A vertical ball screw lifts the arm of a press loader. Two angular contact bearings at its foot sit in a steel block, and this part holds them down.

Datum: screw axis, on the block's top face.
- Seat in the block: 40 mm bore. The upper bearing's outer ring ends 2.0 mm below the face.
- The turning inner rings are about 25 mm across and must not be touched. The screw is 22 mm thick here.
- The block has four M4 threads, 10 mm deep, on a 48 mm circle at 45°.
- A moving plate passes 32 mm from the axis on one side. The ball nut stops about 40 mm above the face.
- Upward thrust: up to 4,000 N, the drive's peak.
- Light oil and some dust; 300 a year.

The cap must press on the outer rings before it touches the block. Its spigot is therefore 3.0 mm long for a 2.0 mm recess, which leaves 1.0 mm under the flange for the screws to close on the rings. It needs that much: the 26 mm deep seat may be 0.2 mm deeper, the two bearings together 0.24 mm narrower and the spigot 0.1 mm shorter, 0.54 mm in all. With a 2.2 mm spigot the flange would then land first and leave the rings 0.34 mm loose; this one reaches them even then with 0.46 mm to spare. M4 x 16 screws hold in about 7 mm of thread.

It is round, so it is turned from S235 bar and drilled in a jig. The spigot is 39.8 mm across for the 40 mm seat, with its edge broken to enter easily. The 33 mm bore keeps 5.5 mm clear of the screw and well off the inner rings. The land that remains carries 4,000 N at about 12 MPa.

The flange is 56 mm across: enough to hold M4 heads on the 48 mm circle, and 4 mm short of the passing plate. It is 8 mm thick. Each of the four screws takes 1,000 N.

The part in OpenSCAD (millimetres):

```openscad
// Bearing cap. Its spigot clamps the outer rings before its flange meets the block, at all tolerances of seat, bearings and spigot.
// z = 0 is the flange's underside, which at nominal sizes stands 1.0 above the block's top face.

$fn = 96;
eps = 0.01;

CLEARANCE = 4.5;  // for M4 screws
LEAD_IN = 0.5;
CAP_D = 56;
CAP_T = 8;
CAP_CIRCLE = 48;
CAP_SPIGOT = 3;

SUPPORT_BORE = 40;  // outer diameter of the 6203 bearing

bore = SUPPORT_BORE - 7;
spigot = SUPPORT_BORE - 0.2;

// Revolves a half section of [diameter, z] about Z.
module turn(profile) {
    rotate_extrude()
        polygon([for (p = profile) [p[0] / 2, p[1]]]);
}

module cap_screws() {
    for (k = [0 : 3])
        rotate([0, 0, 45 + k * 90])
            translate([CAP_CIRCLE / 2, 0, -eps])
                cylinder(d = CLEARANCE, h = CAP_T + 2 * eps);
}

difference() {
    turn([
        [bore, -CAP_SPIGOT],
        [spigot - 2 * LEAD_IN, -CAP_SPIGOT],
        [spigot, -CAP_SPIGOT + LEAD_IN],
        [spigot, 0],
        [CAP_D, 0],
        [CAP_D, CAP_T],
        [bore, CAP_T]
    ]);
    cap_screws();
}
```
